A glaze-spraying machine has an extraction hood behind it, and this member carries the hood's rear end on two castors. Measured from the machine's centre line, the hood's side walls have their inner faces 859.2 mm to the left and 1,039.2 mm to the right, and both are fixed to its ends. Two 50 mm square tubes from the main frame meet its front face at 720 mm on each side, and castor pads 64 mm square sit under it at the same two places. Flanges on the hood's back wall come to 30 mm behind the castors' centre line. The rear of the hood weighs about 500 N, half on each wall. The place is wet with glaze and wash water. Twenty are needed a year.

The walls hang on the ends, outside the castors, so the longer overhang decides the load: 250 N × (1,039 − 720) mm = 80 N m. A 50 × 50 × 2 mm box section has a section modulus of about 5.9 cm³, which gives 14 MPa. Strength would allow less, but 50 mm matches the tubes that butt against it, so their faces lie flush for welding, and it leaves a 7 mm ledge on each side of the castor pad for the weld. Half its width is 25 mm, 5 mm short of the back wall's flanges.

It is 304 stainless, because it stands low down in glaze and wash water. The piece is one straight saw cut at each end, 1,898.4 mm long, with no holes. Everything that joins it is welded, and the walls close its ends.

CAD program (build123d, mm):

```python
"""Rear hood sill."""

from build123d import *

CUT = Mode.SUBTRACT
BASE_TUBE = 50
TUBE_WALL = 2
HOOD_X = 65
HOOD_W = 1950
HOOD_T = 0.8
HOOD_STEPS = ((640, 30), (820, 20))
HOOD_INSET = sum(step for _, step in HOOD_STEPS)


def box_tube(plane, w, h, wall, length):
    """Box section about the plane's normal, half of its length to each side."""
    with BuildSketch(plane) as section:
        RectangleRounded(w, h, wall + 1)
        RectangleRounded(w - 2 * wall, h - 2 * wall, 1, mode=CUT)
    extrude(section.sketch, length / 2, both=True)


inset = HOOD_INSET

with BuildPart() as sill:
    box_tube(Plane.YZ.offset(HOOD_X + inset / 2), BASE_TUBE, BASE_TUBE, TUBE_WALL, HOOD_W - inset - 2 * HOOD_T)

result = sill.part
```
